At the top of a vehicle damper, a spherical bearing's ball stands on a shouldered aluminium stud. This part goes between shoulder and ball. Heights are from the shoulder.

- Stud: 22.17 mm, with a 0.8 mm radius at its foot.
- Shoulder: flat out to 33.6 mm.
- Ball: bore 22.22 mm, flat face 24.8 mm across, centre at 17.1 mm, 22.22 mm wide.
- The bearing's circlip tilts 4.5° either way with the mount. Its lower face is at 6.4 mm, and its lugs reach in to 30.9 mm diameter.
- Load: 27 kN, pressing ball towards shoulder.
- Road water and dirt. 1,500 a year.

The ball's face offers only a narrow ring, from 22.3 to 24.8 mm, or about 94 mm². At 27 kN that is nearly 290 MPa, too much for the aluminium shoulder. A ring of 42CrMo4 steel spreads it: its 33 mm foot bears on about 390 mm², at 69 MPa.

The height follows from the ball's place: 17.1 less half of 22.22 is 6 mm. The ring is straight for 3 mm, then cones in to 25 mm at the top. At 4.5° the circlip's lugs dip about 1.2 mm, to a height of 5.2 mm, and would strike a ring that kept its full width.

A 1 mm chamfer in the bore clears the stud's foot radius, so the ring sits flat. It is turned from bar in one chucking and zinc plated against rust.

CAD program (CadQuery, mm):

```python
"""Pivot seat."""

import cadquery as cq

RUN = 0.05
BALL_BORE = 22.22
EYE_NECK_D = 25
PIVOT_SEAT_D = 33
PIVOT_SEAT_H = 6

bore_r = (BALL_BORE + RUN) / 2

result = (
    cq.Workplane("XZ")
    .polyline([
        (bore_r + 1, 0),
        (PIVOT_SEAT_D / 2, 0),
        (PIVOT_SEAT_D / 2, 3),
        (EYE_NECK_D / 2, PIVOT_SEAT_H),
        (bore_r, PIVOT_SEAT_H),
        (bore_r, 1),
    ])
    .close()
    .revolve(360, (0, 0, 0), (0, 1, 0))
)
```
